This part cushions a robot's road wheel where it rolls on the inside of a rubber track. It sits on an aluminium rim, 86 mm in diameter and 17 mm wide, and must run at 110 mm diameter. Each wheel has two, with a 16 mm gap between them in which the track's guide teeth, 10 mm wide, run and sometimes rub. Each carries about 105 N at rest and three times that on a landing, and a skid turn can push it sideways with 210 N. It must not creep on the rim in mud, water or frost. We use 640 a year.

At 640 a year one simple mould pays for itself, and a plain ring needs only two halves. Natural rubber is tough against tearing and stays supple in frost, and the teeth and stones will try to cut it.

The ring is 17 mm wide and 12 mm thick, from the rim to the 110 mm running diameter. Both outer edges have a 3 mm radius, so a guide tooth that comes in off-centre slides past without catching and tearing a sharp lip.

The ring is moulded smaller than it runs, with a bore of 85 mm and an outside of 109 mm. A moulded rubber ring of this size scatters by about ±0.5 mm, so with a bore of the rim's own 86 mm some tyres would sit up to 0.5 mm loose and could creep. From 85 mm the ring stretches by 1.2% onto the rim, grips it even at its largest, 85.5 mm, and runs at 110 mm. It is also glued to the rim. The bonded surface is π x 86 x 17 = 4,600 mm², but soft rubber passes a side push to the rim only near where it acts, over about 40 mm of the ring. There 210 N shears 40 x 17 = 680 mm² with about 0.3 MPa. A sound bond to natural rubber holds over 1 MPa, so the rim needs no flange or groove to hold the tyre.

The part in FreeCAD (millimetres):

```python
"""Tyre."""

import FreeCAD as App
import Part
from FreeCAD import Vector

WHEEL_D = 110
RIM_D = 86
TYRE_W = 17
STRETCH = 1  # the ring is moulded this much smaller in diameter, so that it grips the rim

bore, outer = RIM_D - STRETCH, WHEEL_D - STRETCH

tyre = Part.makeCylinder(outer / 2, TYRE_W)
tyre = tyre.makeFillet(3, [e for e in tyre.Edges if isinstance(e.Curve, Part.Circle)])

result = tyre.cut(Part.makeCylinder(bore / 2, TYRE_W + 2, Vector(0, 0, -1)))
Part.show(result)
```
